This part stands still on the counter and carries the turning part of a spice rack. Heights are from the counter, radii from the axis of rotation.

- A bush turns on it: bore 24.3 mm at the mouth, narrowing 0.6° a side, 30.5 mm deep. Its flat flange, 40 mm across, runs at height 11.5.
- The bush's closed top has a 9.2 mm hole. A washer (12 × 4.3 × 1) above it must be held with its underside at height 44, by a 4.2 × 16 tapping screw.
- Jar soles sweep past at height 20, from radius 51 to 93.
- Six adhesive rubber pads, 10 mm across and 3 mm thick, go underneath.
- Loads: 10 N down, a 40 N pull up through the washer. Starting torque at most 0.05 N m with friction of 0.25.
- The rack's weight may fall 43 mm off the axis without tipping it.
- Wiped clean often; 100,000 a year.

Two things set the layout: low friction near the axis and a wide stance. The bush's flange runs on a ring only 29 mm across, so 10 N × 0.25 × 13.6 mm gives 0.034 N m. A hollow spigot, 24 mm at its foot and 30 mm tall, follows the bush's taper with 0.15 mm a side and takes the tilt.

The pads sit at radius 67. Between two of them the tipping line is 67 × cos 30° + 4 = 62 mm out, well past 43.

I mould it in ABS as a 2 mm dished plate, 153 mm across, with a rounded hollow rim and twelve 1.2 mm ribs below. The pads stick to flat areas between the ribs. The top stays smooth for wiping, and 12 mm below the jars.

An 8.6 mm boss rises from the spigot through the bush's hole to height 44. The washer therefore clamps on the boss and leaves the bush free. The mould parts and is gated at the rim's lower edge.

The model, in CadQuery:

```python
"""Base. A dished plate with a hollow rim, and the spigot that the carousel turns on."""

from math import radians, tan
import cadquery as cq

WALL, RIB = 2, 1.2  # of the stand
INNER_FILLET = 0.5
LEAN = tan(radians(0.6))
BASE_R, RIM_W, RIM_Z, RIM_TOP, RIM_FILLET = 76.5, 6, 1.2, 8, 2.7
FOOT_H = 3
PLATE_Z = FOOT_H + WALL
CONE_R, HUB_R, HUB_Z, HUB_STEP = 56, 24, 11, 2.5  # the raised middle, behind the jars
THRUST_R, THRUST_Z = 14.5, 11.5  # the ring that the carousel turns on
SPIGOT_R, SPIGOT_H, BASE_RIBS = 12, 30, 12
SCREW_L = 16
PILOT_D = 3.4
BOSS_D = 8.6
BOSS_L = SCREW_L + 2
BUSH_WALL = 1.6
END_PLAY = 0.4
BUSH_H = SPIGOT_H + 0.5 + BUSH_WALL
RETAINER_Z = THRUST_Z + BUSH_H + END_PLAY
DISC_R = 85


def corners(*points):
    """A filter for the sketch vertices that lie at the given points."""
    places = [cq.Vector(*point) for point in points]
    return lambda vertex: any((vertex.Center() - place).Length < 1e-4 for place in places)


def turned(*points):
    """A solid of revolution about z, from the corners (r, z) of its section."""
    return cq.Workplane("XZ").polyline(points).close().revolve(360, (0, 0, 0), (0, 1, 0))


def screw_boss(top):
    return turned((0, top), (BOSS_D / 2, top), (BOSS_D / 2 - BOSS_L * LEAN, top - BOSS_L), (0, top - BOSS_L))


def pilot_hole(top):
    r, depth = PILOT_D / 2, SCREW_L + 0.5
    return turned((0, top), (r + 0.4, top), (r, top - 0.6), (r - depth * LEAN, top - depth), (0, top - depth))


def rib(*points, root=RIB):
    """A radial rib along +x with the outline (r, z), thinner toward its lower edge."""
    top, bottom = max(z for _, z in points), min(z for _, z in points)
    edge = root / 2 - (top - bottom) * LEAN
    taper = (
        cq.Workplane("YZ")
        .polyline([(-edge, bottom), (edge, bottom), (root / 2, top), (-root / 2, top)])
        .close()
        .extrude(DISC_R)
    )
    return cq.Workplane("XZ").polyline(points).close().extrude(root, both=True).intersect(taper)


tip_r, tip_z, dish_r = SPIGOT_R - SPIGOT_H * LEAN, THRUST_Z + SPIGOT_H, BASE_R - RIM_W
spigot = [(0, tip_z), (tip_r, tip_z), (SPIGOT_R, THRUST_Z), (THRUST_R, THRUST_Z), (THRUST_R + 0.5, HUB_Z)]
plate = [(HUB_R, HUB_Z), (HUB_R + HUB_STEP, HUB_Z - HUB_STEP), (CONE_R, PLATE_Z)]
rim = [(dish_r - 0.2, PLATE_Z), (dish_r, RIM_TOP), (BASE_R - 0.2, RIM_TOP), (BASE_R, RIM_Z)]
groove = [(BASE_R - WALL, RIM_Z), (BASE_R - WALL - 0.2, RIM_TOP - WALL), (dish_r + WALL, RIM_TOP - WALL), (dish_r + WALL - 0.2, FOOT_H)]
under = [(r - 0.8, z - WALL) for r, z in plate]
hollow = [(SPIGOT_R, HUB_Z - WALL), (SPIGOT_R - 0.2, RIM_Z), (SPIGOT_R - WALL + 0.2, RIM_Z), (tip_r - WALL, tip_z - WALL), (0, tip_z - WALL)]
web = rib((SPIGOT_R - 1, RIM_Z), (SPIGOT_R - 1, HUB_Z - 1), *[(r, z + 1) for r, z in under], (dish_r + 1, PLATE_Z - 1),
          (dish_r + 1, RIM_TOP - 1.5), (BASE_R - 1, RIM_TOP - 1.5), (BASE_R - 1, RIM_Z))
section = (
    cq.Sketch()
    .polygon([*spigot, *plate, *rim, *groove, *under[::-1], *hollow, spigot[0]])
    .vertices()
    .filter(corners(*rim[1:3], *plate[:2]))
    .fillet(RIM_FILLET)
    .reset()
    .vertices()
    .filter(corners(*spigot[1:3], *groove[1:3], hollow[0], hollow[-2]))
    .fillet(INNER_FILLET)
    .reset()
)
base = cq.Workplane("XZ").placeSketch(section).revolve(360, (0, 0, 0), (0, 1, 0))
for i in range(BASE_RIBS):
    base = base.union(web.rotate((0, 0, 0), (0, 0, 1), (i + 0.5) * 360 / BASE_RIBS))
base = base.union(screw_boss(RETAINER_Z)).cut(pilot_hole(RETAINER_Z))

result = base
```
